Design a clamp that holds two shielded cables down on an earth strip at the rear of a patch panel. Sizes in mm, from the screw's axis and up from the strip.

- Cables at 8.5 to each side, 6 to 8 across in any pairing, or one alone. Each lies on a dimple 0.7 high.
- At least 10 N on each shield, independent of how hard the screw is turned.
- One M3x10 pan-head screw, head 5.6 across, in a thread 2.8 deep that starts 0.4 below the strip's top.
- Cables are laid in from the side with the screw backed off but still in its thread.
- Clamps stand 34 apart. The space is 11 from front to rear.
- The closed cover is 13.5 up. With it off, a tab of the frame still overhangs the end clamp: 15.2 up at 13.7 out, 13.8 up at 16 out.
- 240,000 a year.

The two cables may differ by 2 mm, so each gets a spring of its own. The clamp is one strip, 10 mm wide and 0.4 mm thick, with a flat foot and a looped wing on each side. The screw only seats the foot; the wings alone set the force, an estimated 13 N on a 6 mm cable and 46 N on an 8 mm one, to be tested.

Each wing rises beside the screw to 11.4 mm, runs outward, turns down and comes back as an arch over the cable. The legs leave 7.4 mm between them for the screw's head. Overall width is 32.4 mm, 1.6 mm short of the next clamp.

Lifted 6 mm, the outer bend passes an 8 mm cable on its dimple, and the screw still fills its thread. The wings' backs fall outward at 22°, so 16 mm out the lifted wing reaches 13.0 mm, under the tab's 13.8 mm. A level back would strike it.

C45 steel is formed soft, then hardened, tempered to about 50 HRC and coated with zinc flake. An 8 mm cable bends the wing to about 1300 MPa, and zinc electroplating can leave hydrogen in steel this hard, which then cracks under such a lasting load.

CAD program (CadQuery, mm):

```python
"""Twin clamp."""

from math import atan2, cos, degrees, radians, sin, tan
import cadquery as cq

PORT_PITCH = 17
M3_HOLE = 3.4
CLAMP_T = 0.4
CLAMP_W = 10
CLAMP_FOOT = 3.9
CLAMP_REACH = 16
CLAMP_TOP = 12
WING_FALL, ELBOW_R = 22, 1  # the wings' backs fall outward, to lift under the frame's tab and flex under the cover
FOOT_R, WING_R, ARCH_R, ARCH_H, ARCH_FLANK, ARCH_TIP = 0.8, 1.5, 5, 6.3, 15, 3


def along(point, angle, length):
    return point[0] + length * cos(radians(angle)), point[1] + length * sin(radians(angle))


def heading(start, end):
    return degrees(atan2(end[1] - start[1], end[0] - start[0]))


def sheet_section(line, t, radii, plane="YZ"):
    """The section of a bent sheet, from its middle line and its inside radii."""
    section = cq.Workplane(plane).moveTo(*along(line[0], heading(line[0], line[1]) + 90, t / 2))
    # up the left side of the line, across its end, and back down the other side
    for side, side_radii in ((line, radii), (line[::-1], radii[::-1])):
        for before, corner, after, r in zip(side, side[1:], side[2:], side_radii):
            a, b = heading(before, corner), heading(corner, after)
            turn = abs((b - a + 180) % 360 - 180)
            setback = (r + t / 2) * tan(radians(turn / 2))
            arc_start = along(along(corner, a, -setback), a + 90, t / 2)
            arc_end = along(along(corner, b, setback), b + 90, t / 2)
            section = section.lineTo(*arc_start).tangentArcPoint(arc_end, relative=False)
        end = heading(side[-2], side[-1])
        section = section.lineTo(*along(side[-1], end + 90, t / 2)).lineTo(*along(side[-1], end - 90, t / 2))
    return section.close()


def mirrored(half):
    return half + [(-x, *rest) for x, *rest in reversed(half)]


ARCH_APEX = (PORT_PITCH / 2, ARCH_H)
WING = [along(ARCH_APEX, 180 + ARCH_FLANK, ARCH_TIP), ARCH_APEX, (CLAMP_REACH, ARCH_H - (CLAMP_REACH - PORT_PITCH / 2) * tan(radians(ARCH_FLANK))),
        (CLAMP_REACH, CLAMP_TOP - (CLAMP_REACH - CLAMP_FOOT) * tan(radians(WING_FALL))), (CLAMP_FOOT, CLAMP_TOP), (CLAMP_FOOT, CLAMP_T / 2)]
WING_RADII = [ARCH_R, ELBOW_R, ELBOW_R, WING_R, FOOT_R]
CLAMP_LINE, CLAMP_RADII = mirrored(WING), WING_RADII + WING_RADII[::-1]

clamp = (
    sheet_section(CLAMP_LINE, CLAMP_T, CLAMP_RADII, "XZ")
    .extrude(CLAMP_W / 2, both=True)
    .cut(cq.Workplane("XY").circle(M3_HOLE / 2).extrude(CLAMP_T * 2, both=True))
)

result = clamp
```
